Two of these locate a motorcycle's engine cover on its crankcase, each round one of the M6 screws that clamp the cover. Measured from the joint face, the cover has a reamed 8 H7 seat 8 mm deep, and the crankcase an 8 H8 hole 7 mm deep; the piece should reach at least 5 mm into the crankcase. It must stay in the cover whenever the cover is taken off by hand, and the screw must pass through it freely. The screws carry the clamping load. The piece sees oil and some spray, and 80,000 are needed a year.

One end has to hold and the other has to let go, in holes of the same nominal size, so the outside has two diameters. The end in the cover is 8.04 mm, which gives 0.025 to 0.04 mm of interference in the H7 seat. The free end is 7.97 mm and slips into the H8 hole with at least 0.03 mm of play.

The length is 14 mm: 8 mm in the cover and 6 mm in the crankcase, 1 mm short of that hole's floor. The 6.5 mm bore leaves 0.25 mm all round the M6 screw and a wall of about 0.75 mm.

Mild steel S235 is enough for location. Drawn tube already has the hole, so turning only has to make the two fits, chamfer both ends by 0.3 mm as lead-ins, and part the piece off.

CAD program (OpenSCAD, mm):

```openscad
// Dowel. The end pressed into the cover is z = 0, and the joint face is z = 8.

$fn = 96;

dowel_d = 8;
dowel_bore = 6.5;
dowel_l = 14;
dowel_in = 8;
dowel_chamfer = 0.3;

// pressed into the cover's 8 H7 seat; the free end slips into the crankcase's 8 H8 hole
dowel_tight = 0.04;
dowel_slip = 0.03;

module dowel() {
    r_bore = dowel_bore / 2;
    r_tight = (dowel_d + dowel_tight) / 2;
    r_slip = (dowel_d - dowel_slip) / 2;
    z_step = dowel_in - dowel_chamfer;

    rotate_extrude()
        polygon([
            [r_bore, 0],
            [r_tight - dowel_chamfer, 0],
            [r_tight, dowel_chamfer],
            [r_tight, z_step],
            [r_slip, z_step],
            [r_slip, dowel_l - dowel_chamfer],
            [r_slip - dowel_chamfer, dowel_l],
            [r_bore, dowel_l]
        ]);
}

dowel();
```
